Inside a balance's weighing cell, a coil floats in the ring gap of a magnet system. This part leads the flux from the top of the magnet out to that gap. Heights are from the magnet's top face.
- Magnet: samarium cobalt, 18 mm across, centred by a recess in the pot's floor. This part is bonded to the magnet and to be centred on it.
- Iron pot round it: 26 mm bore, rim at +4 mm.
- Coil former in the gap: 21 mm bore, 25 mm outside, closed above at +5.5 mm, with the tip of its fixing screw coming through to +5 mm. It moves up to 0.3 mm up or down and must never touch.
- Winding from -1 to +5.5 mm, 23.8 mm mean diameter. It needs a mean field of 0.35 T, and a force that does not change as it moves.
- 10 to 30 °C, no maintenance for life.
- Quantity: 3,000 a year.

The part has to carry flux and be round, so it is turned from free-cutting steel and nickel-plated against rust.

At 20 mm across it leaves 0.5 mm to the former all round. It stands 4 mm above the magnet, flush with the pot's rim and 1.5 mm below the former's closed end. The tip of the former's screw is nearer, at 1 mm, and still clears by 0.7 mm when the former is at its lowest. The winding overlaps the pole face by 0.4 mm below and 1.5 mm above. A move of 0.3 mm therefore keeps the whole pole face inside the winding, and the force stays nearly the same.

The flux is about 0.35 T x π x 23.8 x 6.5 mm² = 0.17 mWb. It leaves the magnet's edge through π x 18 x 4 = 226 mm² of steel, at 0.75 T, far from saturation, so 4 mm is thick enough.

A skirt 0.6 mm deep with an 18.1 mm bore drops over the magnet and centres the plate within 0.05 mm while the adhesive sets.

The model, in FreeCAD:

```python
"""Pole plate."""

import FreeCAD as App
import Part
from FreeCAD import Vector

MAGNET_D = 18
POLE_D = 20
POLE_H = 4
MAGNET_SEAT = 0.6

base = Vector(0, 0, -MAGNET_SEAT)
pole = Part.makeCylinder(POLE_D / 2, POLE_H + MAGNET_SEAT, base)
seat = Part.makeCylinder((MAGNET_D + 0.1) / 2, MAGNET_SEAT, base)

result = pole.cut(seat)
Part.show(result)
```
